In a small servo, this wheel takes the motor's drive at the first reduction, 4.5:1, and passes it to a pinion fixed in its middle. z = 0 is the wheel's lower face.
- Driver: brass, 8 teeth, module 0.3, 20 degrees, shift +0.5, on a centre distance of 6.6 mm, with teeth from z −0.6 to 1.2.
- Carried pinion: 9 teeth, module 0.3, shift +0.5. From z 0 to 1.0 its teeth are cut down to 3.0 mm across, with hob fillets at their 2.25 mm root. It is set with retaining compound and must not be squeezed, as it runs on a pin.
- Peak tooth force 3.2 N, peak torque 17 mN m, about 5,100 rpm, greased.
- Free room: 11.5 mm across, from z −0.3 to 1.35. Under the wheel's middle, a boss 5.6 mm across rises to z −0.2, and the pin's bush in it, 3.5 mm across, to z −0.05.
- Quantity: 20,000 a year.

The ratio gives 36 teeth. A shift of −0.5 matches the driver's and keeps the 6.6 mm centres; the tips then reach 11.1 mm.

The load is light. Over a 1.0 mm face, the flank pressure is 0.418 × √(3.4 × 100,000 × 2.98) = 420 MPa, within reach of brass C360. It cuts fast and needs no hardening, so the wheel is turned, broached and hobbed.

The pinion sits in a toothed hole with 0.01 mm of play a side, so nothing presses on its bore. The hole bears on the stub's flanks and tips. It is opened to 2.5 mm inside, which clears the hob fillets. Nine teeth, 0.25 mm deep and 1 mm long, share 13 N: about 6 MPa.

CAD program (CadQuery, mm):

```python
"""First wheel."""

from math import acos, cos, pi, radians, sin, tan
import cadquery as cq


class Gear:
    def __init__(self, module, teeth, shift, addendum=1, pressure_angle=20, backlash=0.015):
        self.module = module
        self.teeth = teeth
        self.shift = shift
        self.addendum = addendum
        self.pressure_angle = pressure_angle
        self.backlash = backlash

    @property
    def pitch_d(self):
        return self.module * self.teeth

    @property
    def tip_d(self):
        return self.module * (self.teeth + 2 * self.addendum + 2 * self.shift)

    @property
    def root_d(self):
        return self.module * (self.teeth - 2.5 + 2 * self.shift)


SHIFT = 0.5  # the pinions are shifted outward and topped to a land of a quarter module or more, the wheels shifted inward
FINE = 0.3
FIRST_WHEEL = Gear(FINE, 36, -SHIFT, backlash=0.04)
FIRST_PINION = Gear(FINE, 9, SHIFT, 0.9)
STUB_PLAY = 0.01  # a side: a pinion's stub teeth slide into its wheel and are set in retaining compound, so that its bore keeps its size
FIRST_MINOR_D = 2.5
FIRST_FACE = 1
FIRST_STUB_D = 3


def toothed(gear, face, tip_d=None, play=0.0):
    """Involute teeth, one of them on +x; tip_d cuts them down to stubs, and play widens them all round."""
    angle = radians(gear.pressure_angle)
    base_r, root_r, tip_r = gear.pitch_d / 2 * cos(angle), gear.root_d / 2 + play, gear.tip_d / 2
    foot_r = base_r if base_r > root_r + gear.module / 10 else root_r
    flank_r = (2 * foot_r + tip_r) / 3
    thickness = gear.module * (pi / 2 + 2 * gear.shift * tan(angle)) - gear.backlash + 2 * play

    def point(pitches, side, r):
        roll = acos(min(base_r / r, 1))
        half = thickness / gear.pitch_d + (tan(angle) - angle) - (tan(roll) - roll)
        at = 2 * pi * pitches / gear.teeth + side * half
        return r * cos(at), r * sin(at)

    outline = cq.Workplane("XY").moveTo(*point(0, -1, root_r))
    for k in range(gear.teeth):
        if foot_r > root_r:
            outline = outline.lineTo(*point(k, -1, foot_r))
        outline = (
            outline
            .threePointArc(point(k, -1, flank_r), point(k, -1, tip_r))
            .threePointArc(point(k, 0, tip_r), point(k, 1, tip_r))
            .threePointArc(point(k, 1, flank_r), point(k, 1, foot_r))
        )
        if foot_r > root_r:
            outline = outline.lineTo(*point(k, 1, root_r))
        outline = outline.threePointArc(point(k + 0.5, 0, root_r), point(k + 1, -1, root_r))
    teeth = outline.close().extrude(face)
    if tip_d:
        teeth = teeth.intersect(cq.Workplane("XY").circle(tip_d / 2 + play).extrude(face))
    return teeth


def stub_hole(gear, face, stub_d, minor_d):
    """The toothed hole that takes a pinion's stubs: it bears on their flanks and tips, and is clear at their roots."""
    return toothed(gear, face, tip_d=stub_d, play=STUB_PLAY).union(
        cq.Workplane("XY").circle(minor_d / 2).extrude(face)
    )


gear = FIRST_WHEEL
face = FIRST_FACE
mate = FIRST_PINION
stub_d = FIRST_STUB_D
minor_d = FIRST_MINOR_D

result = toothed(gear, face).cut(stub_hole(mate, face, stub_d, minor_d))
```
